This is the rear deck of a small four-wheeled racing robot; one is needed a year. Take the steering pivot as datum, x rearward, y sideways, in mm. The top face lies 12.5 above the floor, and a 10° crest must pass beneath between axles at x 0 and 177. On top sit an 18 square riser at x 66 (M3 at ±5 each way, 2.5 dowels at x 60 and 72), and two motor brackets with outer faces at y ±61 and feet from x 157 to 197 (M3 at x 161.5 and 192.5, y ±47; 2.5 dowels at the same x, y ±55). M3 board posts stand at (80.5, ±30), (121, 0), (157, 0), (184.5, ±33) and (212, ±33). Two cell packs lie from x 98 to 149 between M3 stop posts at x 94.7 and 152.3, y ±31.6. At full lock the front axle's corners reach (55, ±34) and its tyres (58, ±41) and (92, ±81). A knock puts 24 N upward at the pivot.

The deck must be light, flat and thin enough for the crest, which takes 88.5 × tan 5° = 7.7 mm. I mill it from 3 mm polycarbonate, which leaves 9.5 mm below. Aluminium of 2 mm would weigh half as much again per area.

The outline starts 22 mm wide just ahead of the riser and opens at 45° to 86 mm, which keeps it clear of the swinging axle and tyres. It reaches 122 mm only at the motor brackets. The packs overhang the 86 mm part, which saves weight.

Bending is worst at the rear stop posts: 24 × 152.3 N mm on 74 mm of net width gives about 33 MPa, against some 60 MPa for the material.

All 20 screw holes are sunk 6 mm wide and 1.5 mm deep from below, so the heads barely stand out. The dowel holes are reamed to 2.53 mm for a slip fit. Milling it underside up reaches everything in one set-up.

The part in CadQuery (millimetres):

```python
"""Chassis."""

import math
import cadquery as cq

SIDES = (-1, 1)  # left, right
M3_CLEAR = 3.4
DOWEL_D = 2.5
DOWEL_SLIP = 0.03
WHEELBASE = 177
DECK_T = 3
SINK_D, SINK_DEPTH = 6, 1.5  # the screw heads underneath are sunk
HALF_FRAME = 61  # to the outer faces of the motor brackets
CORNERS = [(x, side) for x in (0, WHEELBASE) for side in SIDES]
BRACKET_L = 40
FOOT_PITCH, FOOT_IN, FOOT_DOWEL_IN = 31, 14, 6
RISER_X = 66
RISER_HOLES = [(a * 5, b * 5) for a in SIDES for b in SIDES]
RISER_DOWEL_HOLES = [(a * 6, 0) for a in SIDES]
CHASSIS_HALF = [(54, 11), (86, 43), (153, 43), (WHEELBASE - BRACKET_L / 2, HALF_FRAME), (WHEELBASE + BRACKET_L / 2, HALF_FRAME), (201, 39), (218, 39)]
PACK_L = 51
PACK_X = 98
PACK_Y = 31.6
STOP_OFF = 3.3
CPU_X = 76
CPU_HOLES = [(4.5, -30), (4.5, 30), (45, 0)]
DRIVER_HOLE_X, DRIVER_HOLE_Y, DRIVER_STEP = 16, 33, 27.5  # the upper board lies one step behind the lower
DRIVER_HOLES = [(DRIVER_HOLE_X + k * DRIVER_STEP, side * DRIVER_HOLE_Y) for k in (0, 1) for side in SIDES] + [(DRIVER_HOLE_X, 0)]
LOWER_X = 141
UPPER_X = LOWER_X + DRIVER_STEP
FEET = [(x + a * FOOT_PITCH / 2, side * (HALF_FRAME - FOOT_IN)) for x, side in CORNERS for a in SIDES]
FOOT_DOWELS = [(x, math.copysign(HALF_FRAME - FOOT_DOWEL_IN, y)) for x, y in FEET]
BASE_POSTS = [(CPU_X + x, y) for x, y in CPU_HOLES] + [(LOWER_X + x, y) for x, y in DRIVER_HOLES[2:]]
TAIL_POSTS = [(UPPER_X + x, y) for x, y in DRIVER_HOLES[2:4]]
RISER_BOLTS = [(RISER_X + x, y) for x, y in RISER_HOLES]
SPINE_DOWELS = [(RISER_X + x, y) for x, y in RISER_DOWEL_HOLES]
PACK_STOPS = [(x, side * PACK_Y) for x in (PACK_X - STOP_OFF, PACK_X + PACK_L + STOP_OFF) for side in SIDES]
CHASSIS_SCREWS = FEET[4:] + BASE_POSTS + TAIL_POSTS + RISER_BOLTS + PACK_STOPS
CHASSIS_DOWELS = FOOT_DOWELS[4:] + SPINE_DOWELS


def both_sides(half):
    return [(x, -y) for x, y in half] + half[::-1]


chassis = (
    cq.Workplane("XY")
    .polyline(both_sides(CHASSIS_HALF))
    .close()
    .extrude(DECK_T)
    .edges("|Z")
    .fillet(3)
)
holes = (
    cq.Workplane("XY")
    .pushPoints(CHASSIS_DOWELS)
    .circle((DOWEL_D + DOWEL_SLIP) / 2)
    .extrude(DECK_T)
    .pushPoints(CHASSIS_SCREWS)
    .circle(M3_CLEAR / 2)
    .extrude(DECK_T)
    .pushPoints(CHASSIS_SCREWS)
    .circle(SINK_D / 2)
    .extrude(SINK_DEPTH)
)

result = chassis.cut(holes)
```
